The pump of a pool robot lifts filtered water straight up through a duct and out of the lid. Design its impeller. Zero is the shoulder on the motor's shaft, a ledge 1 mm deep at the foot of its flat; heights are upward from it. The shaft is 8 mm across, with a flat 3 mm from its axis up to 17.5 mm. Above that it carries an M6 thread for a washer and a lock nut.

The duct's bore is 70 mm at its mouth, 4 mm below zero, and 71 mm at its top, 22 mm above. A fixed guard crosses it from 20.5 mm up; its hub is hollow, 16 mm across inside, and leaves room for the nut up to 29.5 mm. The motor drives it with 0.15 N m, 0.3 at peak, at up to 3,000 rpm, clockwise seen from above. Aim for 250 L/min at 2,500 rpm. Hair and fine grit get through in chlorinated water, and dealers take the piece off to clean it. 20,000 a year.

Much water at little pressure suits an axial propeller. At 68 mm it leaves 1 to 1.5 mm to the duct. With a 20 mm hub the free area is 3,318 mm². A pitch of 44 mm at 2,500 rpm would move 365 L/min without slip, so the target asks for about 70% of that; this is to be tested.

Three blades have chords that widen from about 17 mm at the hub to about 40 mm at the tip. Seen from above they never overlap, so a mould of two halves forms them without slides. A hub that narrowed both ways from its middle would lock in that mould, with undercuts of 0.1 mm under and over the blades. So it is 20 mm across all the way from 4 to 14 mm up, and narrows only beyond. The blades are 2.4 mm thick, measured along the axis. Glass-filled PA6 keeps them stiff at that section.

The hub is 17.3 mm high, just below the end of the shaft's flat, so the washer tightens on the shaft's steel end, and the hub keeps 0.2 mm of play while the flat drives it. At 18 mm the nut would clamp the hub on the shaft's ledge alone, about 3 mm². At 100 MPa that bears 300 N, which an M6 nut reaches at about 0.4 N m, so the hub's foot would be crushed. The hub ends 3.2 mm below the guard. The bore has a matching flat for the torque and slight draft to both ends, and it slides off for cleaning. A ring groove cores the hub out to even walls.

The model, in build123d:

```python
"""Propeller. Right-handed: it lifts the water when it turns clockwise, seen from above."""

import math
from build123d import *

PIN_DRAFT = 0.6  # bosses, ribs and core pins
PROP_D = 68
PROP_HUB = 20
PROP_H = 17.3  # 0.2 short of the shaft's steel end, on which the washer tightens
HUB_FROM = 4  # the hub is straight from here
HUB_TO = 14  # to here, so that both halves of the mould come off it
PROP_PITCH = 44
BLADES = 3
SHAFT_D = 8
SHAFT_FLAT = 3
UP = (0, 0, 1)
DOWN = (0, 0, -1)
SIDES = (1, -1)


def slope(degrees):
    return math.tan(math.radians(degrees))


def outline(corners, inset=0.0, plane=Plane.XY):
    """A sketch from corners (u, v, radius), given anticlockwise and moved in by inset."""
    points, spans = [Vector(*c[:2]) for c in corners], []
    for k, b in enumerate(points):
        before, after = (b - points[k - 1]).normalized(), (points[(k + 1) % len(points)] - b).normalized()
        turn = math.atan2(before.cross(after).Z, before.dot(after))
        b = b + Vector(-before.Y - after.Y, before.X + after.X) * (inset / (1 + before.dot(after)))
        radius = max(corners[k][2] - math.copysign(1, turn) * inset, 0.4) if any(corners[k][2:]) else 0
        run = radius * abs(math.tan(turn / 2))
        spans.append((b - before * run, before, b + after * run, run))
    edges = []
    for (start, way, end, run), following in zip(spans, spans[1:] + spans[:1]):
        edges += [Edge.make_tangent_arc(start, way, end)] if run else []
        edges += [Edge.make_line(end, following[0])] if (end - following[0]).length > 1e-5 else []
    return plane * Face(Wire(edges))


def rectangle(u0, u1, v0, v1, radius=0):
    return [(u0, v0, radius), (u1, v0, radius), (u1, v1, radius), (u0, v1, radius)]


def pad(corners, start, end, draft=0.0, inset=0.0, plane=Plane.XY):
    """The outline extruded from start to end along the plane's normal, narrowing by its draft."""
    ends = (start, inset), (end, inset + abs(end - start) * slope(draft))
    if not draft:
        return Solid.extrude(outline(corners, inset, plane.offset(start)), plane.z_dir * (end - start))
    return Solid.make_loft([outline(corners, i, plane.offset(h)).outer_wire() for h, i in ends], ruled=True)


def peg(point, d, length, way=UP, draft=PIN_DRAFT):
    """A round boss or core pin: d across at the point, narrowing along its way."""
    plane = Plane(origin=point, z_dir=way)
    return Solid.make_cone(d / 2, d / 2 - length * slope(draft), length, plane) if draft else Solid.make_cylinder(d / 2, length, plane)


def turned(*corners):
    """A section (r, z, radius), revolved about z."""
    return Solid.revolve(outline(corners, plane=Plane.XZ), 360, Axis.Z)


def keyway(length):
    """The moulded bore for a flatted 8 mm shaft: it fits at its middle, and has draft to both ends."""
    r = SHAFT_D / 2 + 0.01
    plane = Plane.XY.offset(length / 2)
    return [peg(plane.origin, 2 * r, length / 2 + 1, (0, 0, s), -0.8) & pad(rectangle(-9, SHAFT_FLAT + 0.01, -9, 9), 0, s * (length / 2 + 1), -0.8, plane=plane) for s in SIDES]


def blade(above, below):
    """One blade, lofted through chords of constant pitch; it reaches that far above and below them."""
    sections = []
    for r, half in ((7, 5.3), (16, 11.5), (25, 17), (PROP_D / 2 + 1, 21)):  # the first lies inside the hub
        rise = min(half * PROP_PITCH / (math.tau * r), 5.6)
        chord = [(-half, PROP_H / 2 - rise), (half, PROP_H / 2 + rise)]
        sections.append(outline([(u, v - below) for u, v in chord] + [(u, v + above) for u, v in chord[::-1]], plane=Plane.YZ.offset(r)).outer_wire())
    return Solid.make_loft(sections)


with BuildPart() as propeller:
    with PolarLocations(0, BLADES):
        add(blade(1.2, 1.2))
    Cylinder(PROP_D / 2, 3 * PROP_H, mode=Mode.INTERSECT)
    r = PROP_HUB / 2
    add(turned((0, 0), (r - 0.1, 0), (r, HUB_FROM), (r, HUB_TO), (r - 0.1, PROP_H), (0, PROP_H)))
    add(turned((5.9, -1), (8.1, -1), (7.8, PROP_H - 3), (6.2, PROP_H - 3)), mode=Mode.SUBTRACT)
    add(keyway(PROP_H), mode=Mode.SUBTRACT)

result = propeller.part
```
